- Covers an electrical junction box on a lift table, where leads of sensors and safety edges meet.
- Datum: the base plate on which the box stands, z = 0.
- Box: an open sheet tray, 335.6 x 345.6 mm outside, walls up to z = 45, with an open slot of 4.2 mm at each corner. All leads enter through its floor.
- It has one M4 thread in the middle of each of the two walls that face ±x, at z = 25.
- The lid must keep drips, dust and dropped screws out, and come off without disturbing any lead.
- Its top may not stand higher than z = 55.
- Indoors, beside people at work: no sharp corners at shin height.
- 120 a year.

Since every lead comes in from below, the lid can be a plain cap that slips over the whole box. I fold it from 2 mm DC01 sheet, 342 x 352 mm outside, which leaves 1.2 mm to the box on each side. At 340 x 350 mm only 0.2 mm would be left, and lids would jam: paint on lid and box takes about 0.15 mm of it, and folded sheet of this size may be 0.5 mm out.

Its four flanges are 48 mm deep. With the top at z = 50 they end 2 mm above the base plate, so they cover the walls almost to the foot and drips run off outside. The lid's inner face lies 3 mm above the walls, and never jams on them.

Two 4.5 mm holes, in the middle of opposite flanges, take one screw each. Side screws leave the top closed. Tightened, they draw flange and wall together over the 1.2 mm gap, about 0.6 mm each.

The inner edges of the flanges meet at the corners, which are TIG-welded shut from top to rim. Flanges that stop 5 mm short of the outer corners would need no welding, but each corner would be an open slot 4.2 mm wide, right before the box's own, which lets in dust and splashes, and its cut sheet ends would be sharp at shin height. The 2 mm bends leave edges with a radius of 4 mm outside, and the welds are ground to the same radius, so that no point is left where two bends meet at the top. At its thinnest, 1.2 mm of weld remains.

CAD program (build123d, mm):

```python
"""Junction lid, drawn upside down: z = 0 is its top face, which lies 50 above the base plate when fitted."""

from build123d import *

CLEAR = {3: 3.4, 4: 4.5, 5: 5.5, 6: 6.6, 8: 9, 10: 11, 12: 13.5, 16: 17.5}
SHEET, BEND = 2, 2  # thickness, inside radius of the bends
JUNCTION = (342, 352, 50)  # outside, 1.2 clear of the box on each side; height of the top above the base plate
BOTH = (-1, 1)
ON = (Align.CENTER, Align.CENTER, Align.MIN)


width, length, height = JUNCTION[0], JUNCTION[1], JUNCTION[2] - 2

# The inside; at its upright edges the flanges meet.
with BuildPart() as inside:
    with Locations((0, 0, SHEET)):
        Box(width - 2 * SHEET, length - 2 * SHEET, height, align=ON)
    fillet(inside.edges().group_by(Axis.Z)[0], BEND)

# The corners are TIG-welded from top to rim, and ground to the radius of the bends' outside.
with BuildPart() as lid:
    Box(width, length, height, align=ON)
    fillet([edge for edge in lid.edges() if edge.center().Z < height - 1], BEND + SHEET)
    add(inside.part, mode=Mode.SUBTRACT)
    with Locations(*[Pos(s * width / 2, 0, JUNCTION[2] / 2) * Rot(Y=90 * s) for s in BOTH]):
        Hole(CLEAR[4] / 2, 2 * SHEET)

result = lid.part
```
